This part is the lower half of a rack panel's housing and carries a drawer on two slides; 4,000 are needed a year. From the middle (x), the front face (y) and the underside (z): the slides' outer faces stand at x = ±205.9, with M4 threads at y = 42, 117 and 192, z = 20; the cover's inside faces are at x = ±210.3, y = 235 and z = 42.3, and M4 screws come through it at z = 21.75, on the sides at y = 24, 60, 155 and 220 and at the back at x = ±60; the front plate's flanges reach back to y = 10. A latch pawl at each side, 10 mm high at z = 21.75, has its square face at y = 5, its tip at x = 211 and a ramp ending at y = 12.8, and may pull forward with 100 N; cables slide out at the back between x = 87 and 199 on both sides, and an M4 earth stud stands at x = -70, y = 224.

A large, shallow tray at this volume suits 1.2 mm DC01, turret punched, folded and powder coated. The walls stand at x = ±210.1, which leaves 0.2 mm to the cover for two coats.

Embossed pads 3 mm high carry the slides. They sink the screws' heads inside the wall's outer face and leave room behind the slides for the clinch nuts, which sit in 5.4 mm holes.

The floor starts at y = 10.5, behind the front plate. Only a 32 mm high tongue of each wall runs on to y = 1.5. It has a window from y = 4 to 12.5, 12 mm high, which gives the pawl 1 mm in front of its square face, above and below. The 2.5 mm strip in front takes 100 x 12 / 12 = 100 N mm over 1.25 mm³, or 80 MPa.

The back wall spans only the middle 158 mm. Beside it the floor's edge is folded into a round hem, so that cables don't rub on a cut edge.

CAD program (FreeCAD, mm):

```python
"""Base."""

import math

import FreeCAD as App
import Part
from FreeCAD import Vector

H = 43.5
MID = H / 2
T, COAT = 1.2, 0.2  # sheet, and room for the powder between two sheets
BEND = 2 * T
M4 = 4
M4_CLEAR = 4.5
PAD_D, PAD_H = 10, 3  # embossed pads, each with a screw's head sunk in its back
CLINCH_HOLE = 5.4
COVER_X, DEPTH, SEAM, SEAM_GAP = 211.5, 235, 10, 0.5
MOUTH = SEAM + SEAM_GAP
BACK_FLANGE_W = 158
BASE_X, BASE_BACK, BASE_H = COVER_X - T - COAT, DEPTH - COAT, H - BEND
HEM_XS, HEM_L = (87, 199), 6  # beside that flange the back is open, and the cables slide over a hem
TONGUE_Y, TONGUE_H = 1.5, 32  # the side walls reach forward to the latches
KEEPER_Y, KEEPER_L, KEEPER_H = 4, 8.5, 12
COVER_SCREW_YS, BACK_SCREW_XS = (155, 220), (-60, 60)
EAR_SCREW_YS = (24, 60)
SIDE_SCREW_YS = EAR_SCREW_YS + COVER_SCREW_YS
SLIDE_Y, SLIDE_Z, SLIDE_HOLES = 18, 20, (24, 99, 174)
EARTH_X = -70
EARTH_Y = 224
SLIDE_SCREW_YS = [SLIDE_Y + y for y in SLIDE_HOLES]

X, Y, Z = Vector(1, 0, 0), Vector(0, 1, 0), Vector(0, 0, 1)


def folded(start, end):
    """Section of a bent sheet, flat from start to end, then up to the height of the base."""
    center = Vector(end - BEND, 0, BEND)
    diagonal = Vector(math.sqrt(0.5), 0, -math.sqrt(0.5))
    outer = Part.Arc(Vector(end - BEND, 0, 0), center + diagonal * BEND, Vector(end, 0, BEND))
    inner = Part.Arc(
        Vector(end - T, 0, BEND), center + diagonal * (BEND - T), Vector(end - BEND, 0, T)
    )
    wall = Part.makePolygon(
        [
            Vector(end, 0, BEND),
            Vector(end, 0, BASE_H),
            Vector(end - T, 0, BASE_H),
            Vector(end - T, 0, BEND),
        ]
    )
    floor = Part.makePolygon(
        [
            Vector(end - BEND, 0, T),
            Vector(start, 0, T),
            Vector(start, 0, 0),
            Vector(end - BEND, 0, 0),
        ]
    )
    return Part.Face(Part.Wire([outer.toShape()] + wall.Edges + [inner.toShape()] + floor.Edges))


def screw_pads(body, ys):
    """Embossed pads with walls of 45 degrees, pierced for M4."""
    for y in ys:
        form = Part.makeCone(
            PAD_D / 2 + PAD_H, PAD_D / 2, PAD_H, Vector(BASE_X - T, y, SLIDE_Z), -X
        )
        # raised from the sheet, and hollowed one thickness lower
        body = body.fuse(form).cut(form.translated(Vector(T, 0, 0)))
        hole = Part.makeCylinder(M4_CLEAR / 2, T + PAD_H, Vector(BASE_X, y, SLIDE_Z), -X)
        body = body.cut(hole)
    return body


# right half: floor and side wall, hem, tongue and pads
hem_y = BASE_BACK - BEND
base = folded(0, BASE_X).translated(Vector(0, MOUTH, 0)).extrude(Y * (hem_y - MOUTH))

hem_x = HEM_XS[0]
hem_outer = Part.Arc(
    Vector(hem_x, hem_y, 0),
    Vector(hem_x, hem_y + 1.5 * T, 1.5 * T),
    Vector(hem_x, hem_y, 3 * T),
)
hem_flat = Part.makePolygon(
    [
        Vector(hem_x, hem_y, 3 * T),
        Vector(hem_x, hem_y - HEM_L, 3 * T),
        Vector(hem_x, hem_y - HEM_L, 2 * T),
        Vector(hem_x, hem_y, 2 * T),
    ]
)
hem_inner = Part.Arc(
    Vector(hem_x, hem_y, 2 * T),
    Vector(hem_x, hem_y + 0.5 * T, 1.5 * T),
    Vector(hem_x, hem_y, T),
)
hem_end = Part.LineSegment(Vector(hem_x, hem_y, T), Vector(hem_x, hem_y, 0))
hem_wire = Part.Wire(
    [hem_outer.toShape()] + hem_flat.Edges + [hem_inner.toShape(), hem_end.toShape()]
)
hem = Part.Face(hem_wire).extrude(X * (HEM_XS[1] - HEM_XS[0]))
tongue = Part.makeBox(
    T, MOUTH - TONGUE_Y, TONGUE_H, Vector(BASE_X - T, TONGUE_Y, MID - TONGUE_H / 2)
)
base = screw_pads(base.fuse(hem).fuse(tongue).removeSplitter(), SLIDE_SCREW_YS)
base = base.fuse(base.mirror(Vector(0, 0, 0), X)).removeSplitter()

back = (
    folded(DEPTH / 2, BASE_BACK)
    .rotated(Vector(0, 0, 0), Z, 90)
    .translated(Vector(-BACK_FLANGE_W / 2, 0, 0))
    .extrude(X * BACK_FLANGE_W)
)
base = base.fuse(back).removeSplitter()

keepers = Part.makeBox(
    2 * BASE_X, KEEPER_L, KEEPER_H, Vector(-BASE_X, KEEPER_Y, MID - KEEPER_H / 2)
)
side_holes = [
    Part.makeCylinder(CLINCH_HOLE / 2, 2 * BASE_X, Vector(-BASE_X, y, MID), X)
    for y in SIDE_SCREW_YS
]
back_holes = [
    Part.makeCylinder(CLINCH_HOLE / 2, 2 * T, Vector(x, BASE_BACK, MID), -Y)
    for x in BACK_SCREW_XS
]
earth_hole = Part.makeCylinder(M4 / 2, 2 * T, Vector(EARTH_X, EARTH_Y, 0))  # for a clinch stud

result = base.cut([keepers] + side_holes + back_holes + [earth_hole]).removeSplitter()
Part.show(result)
```
